This corner post of a battery rack, 600 a year, stands indoors and carries crossmembers on its inner side. Heights are from the floor and depths from the middle of its outer face. Crossmembers 50 mm wide and 30 high are centred at 15, 375, 735 and 1095 mm, with their ends 35 mm deep. Guards 40 mm high and 10 thick, ending at the same depth, lie flush with the left side, 25 mm from the middle, at 155, 515, 875 and 1235 mm.

The outer face needs M8 threads 20 mm above and below 70, 430, 790 and 1150 mm, and M6 threads at 18, 133 and 1237 mm. The left side, at depth 22.5 mm, needs M6 threads at 18, 58 and 1237 mm. Rails end 27 mm from the middle. Each upper crossmember brings up to 1.5 kN and 220 N m; it must bear twice that.

The post needs many holes and eight welded joints in accurate places, so I cut everything in one flat S235 blank and fold it to a channel, 50 x 45 x 2.5 mm and 1255 long. It opens inward, toward the crossmembers.

Notches 10 mm deep let the tubes in: through both flanges for the crossmembers, and in the left flange only for the guards. They are 0.5 mm higher than the tubes, locate them for welding and give the weld edges to run along.

A 2.5 mm wall holds only two turns of M8, so the holes are 11 mm for M8 rivet nuts and 9 mm for M6. At an 11 mm hole the section modulus is 2290 mm³. There 220 N m gives 96 N/mm², and the top crossmember's 1.5 kN adds 5. Twice that is 202 N/mm², below the yield of 235.

The part in OpenSCAD (millimetres):

```openscad
// Left upright. Left as one faces its web. Origin: the middle of the web's outer face, at the lower end.

$fn = 96;

HEIGHT = 1255;
TIERS = 4;
TIER_PITCH = 360;
BEND_R = 2;  // inside, for all folded channels
UPRIGHT_W = 50;
UPRIGHT_D = 45;
UPRIGHT_T = 2.5;
NOTCH_D = 10;  // the cross tubes' ends lie flush in notches of the flanges and are welded round them
NOTCH_GAP = 0.25;  // above and below the tube
SPARE_END = 18;  // from each end of the upright
SPARE_WEB_PITCH = 115;
SPARE_FLANGE_PITCH = 40;
SPARE_WEB_Z = [SPARE_END, SPARE_END + SPARE_WEB_PITCH, HEIGHT - SPARE_END];
SPARE_FLANGE_Z = [SPARE_END, SPARE_END + SPARE_FLANGE_PITCH, HEIGHT - SPARE_END];
CROSS_H = 30;
GUARD_H = 40;
GUARD_TOP = HEIGHT - CROSS_H - (TIERS - 1) * TIER_PITCH;  // above the crossmember; the highest closes the frame
RAIL_RISE = 40;  // its middle above the crossmember
BOLT_PITCH = 40;
RAIL_NUT_HOLE = 11;
SPARE_NUT_HOLE = 9;
TIER_Z = [for (tier = [0 : TIERS - 1]) CROSS_H + tier * TIER_PITCH];  // tops of the crossmembers
CROSS_Z = [for (z = TIER_Z) z - CROSS_H / 2];
GUARD_Z = [for (z = TIER_Z) z + GUARD_TOP - GUARD_H / 2];
RAIL_Z = [for (z = TIER_Z) z + RAIL_RISE];
BOLT_Z = [for (z = RAIL_Z, side = [-1, 1]) z + side * BOLT_PITCH / 2];
eps = 0.01;

// Centred on x, its lower edge on the x axis.
module rounded_rectangle(width, depth, r) {
    translate([0, depth / 2])
        offset(r = r)
            square([width - 2 * r, depth - 2 * r], center = true);
}

// The web's outer face on the x axis, flanges toward +y.
module channel_section(width, depth, wall) {
    intersection() {
        difference() {
            rounded_rectangle(width, 2 * depth, BEND_R + wall);
            translate([0, wall])
                rounded_rectangle(width - 2 * wall, 2 * depth, BEND_R);
        }
        translate([-width, 0])
            square([2 * width, depth]);
    }
}

module web_hole(z, d) {
    translate([0, -eps, z])
        rotate([-90, 0, 0])
            cylinder(d = d, h = UPRIGHT_T + 2 * eps);
}

module flange_hole(z, d) {
    translate([-UPRIGHT_W / 2 - eps, UPRIGHT_D / 2, z])
        rotate([0, 90, 0])
            cylinder(d = d, h = UPRIGHT_T + 2 * eps);
}

// From the left flange's outer face, for a tube of the given height.
module notch(z, tube_h, length) {
    translate([-UPRIGHT_W / 2 - eps, UPRIGHT_D - NOTCH_D, z - tube_h / 2 - NOTCH_GAP])
        cube([length + 2 * eps, 2 * NOTCH_D, tube_h + 2 * NOTCH_GAP]);
}

module upright() {
    difference() {
        linear_extrude(height = HEIGHT)
            channel_section(UPRIGHT_W, UPRIGHT_D, UPRIGHT_T);

        for (z = BOLT_Z) web_hole(z, RAIL_NUT_HOLE);
        for (z = SPARE_WEB_Z) web_hole(z, SPARE_NUT_HOLE);

        for (z = SPARE_FLANGE_Z) flange_hole(z, SPARE_NUT_HOLE);
        for (z = GUARD_Z) notch(z, GUARD_H, UPRIGHT_T);

        for (z = CROSS_Z) notch(z, CROSS_H, UPRIGHT_W);
    }
}

upright();
```
